The ankle actuator of a prosthetic leg hangs from this piece, which passes 3.4 kN of pull and 1.5 kN of push from the rotor to an 8 mm pin at every step. Measured down the actuator's axis from the pin, whose bronze bush is 10 in diameter and 10 long in a frame slot 10.4 wide, a 5 mm thrust ball is centred at 11.5 against a hardened seat, 7 across, with its back at 8.5; the rotor's flange, 21 across, lies from 12 to 14.5, and a retaining ring with an M24 x 0.75 thread holds it from below, down to 19. Outside, a rubber sleeve grips a 29 mm diameter from 10 to 16, and below that a motor can with a 28 mm bore is pressed on; the yearly need is 250.

Pull is the hard case: it enters at the M24 thread, crosses the bell's roof and leaves through the eye. Tempered stainless 420 has the strength, and the piece is turned because all but the eye's flats and cross bore is round.

The eye is a 17 mm round milled to 10 wide, and it keeps that full width down to the roof; a slimmer neck would concentrate the load there. Across the pin's axis a 17 mm round between flats 10 apart has 160 mm²; less 10 x 10 for the bore, 60 mm² are left, or 57 MPa. The roof is 3.8 thick and meets the eye on radii of 2.5 and 1, and the wall inside on 0.8. I estimate about 200 MPa at those blends under the 3.4 kN pull, to be tested.

The seat lies in a bored pocket of 7.05 and bears on its floor, with 3.5 mm of metal left below the eye's bore. The can's seat is 28.06, for a press fit.

The part in CadQuery (millimetres):

```python
"""Top unit. The upper eye and the bell that takes the rotor's thrust; the eye keeps its full width down to the roof."""

import cadquery as cq

LEAD_IN = 0.4  # at the mouth of a bore
PIN_D = 8
BUSH_WALL = 1
EYE_R = 8.5
EYE_HALF = 5
BELL_R, BELL_TOP, BELL_EDGE, BELL_ROOF, BELL_END, BELL_THREAD = 14.5, 7.7, 10, 11.5, 19, 24
EYE_BLEND, FLAT_BLEND, ROOF_BLEND = 2.5, 1, 0.8  # radii from the bell's roof into the round of the eye, into its flats, and inside into the wall: 220 MPa at a pull of 3.7 kN
BELL_MINOR, BELL_THREAD_END = 23.2, 13.5  # the bore stays at the thread's minor diameter under the roof
THRUST_AT = 11.5
BALL_SEAT = (7, 2)
SEAT_FACE = 1
SEAT_BACK = SEAT_FACE + BALL_SEAT[1]
SEAT_POCKET = BALL_SEAT[0] + 0.05
SEAT_CORNER = 0.5
CAN_TOP = 16
CAN_TIGHT = 0.06


r, seat = BELL_THREAD / 2, BELL_R - 0.5 + CAN_TIGHT / 2
pocket_r, floor = SEAT_POCKET / 2, SEAT_BACK - THRUST_AT

unit = (
    cq.Workplane("XZ")
    .moveTo(0, EYE_R)
    .radiusArc((EYE_R, 0), EYE_R)
    .lineTo(EYE_R, EYE_BLEND - BELL_TOP)
    .radiusArc((EYE_R + EYE_BLEND, -BELL_TOP), -EYE_BLEND)
    .lineTo(BELL_R - 2, -BELL_TOP)
    .lineTo(BELL_R, -BELL_EDGE)
    .lineTo(BELL_R, -CAN_TOP)
    .lineTo(seat, -CAN_TOP)
    .lineTo(seat, 0.4 - BELL_END)
    .lineTo(seat - 0.4, -BELL_END)
    .lineTo(r, -BELL_END)
    .lineTo(r, -BELL_THREAD_END)
    .lineTo(BELL_MINOR / 2, 0.3 - BELL_THREAD_END)
    .lineTo(BELL_MINOR / 2, -BELL_ROOF - ROOF_BLEND)
    .radiusArc((BELL_MINOR / 2 - ROOF_BLEND, -BELL_ROOF), -ROOF_BLEND)
    # The pocket for a ball seat, from its mouth to the axis
    .lineTo(pocket_r + LEAD_IN, -BELL_ROOF)
    .lineTo(pocket_r, LEAD_IN - BELL_ROOF)
    .lineTo(pocket_r, floor - SEAT_CORNER)
    .radiusArc((pocket_r - SEAT_CORNER, floor), -SEAT_CORNER)
    .lineTo(0, floor)
    .close()
    .revolve(360, (0, 0), (0, 1))
)

for way in (1, -1):
    flat = (
        cq.Workplane("YZ")
        .moveTo(way * EYE_HALF, FLAT_BLEND - BELL_TOP)
        .radiusArc((way * (EYE_HALF + FLAT_BLEND), -BELL_TOP), -way * FLAT_BLEND)
        .lineTo(way * BELL_R, -BELL_TOP)
        .lineTo(way * BELL_R, EYE_R)
        .lineTo(way * EYE_HALF, EYE_R)
        .close()
        .extrude(BELL_R, both=True)
    )
    unit = unit.cut(flat)

unit = unit.cut(cq.Workplane("XZ").circle(PIN_D / 2 + BUSH_WALL).extrude(10, both=True))

result = unit
```
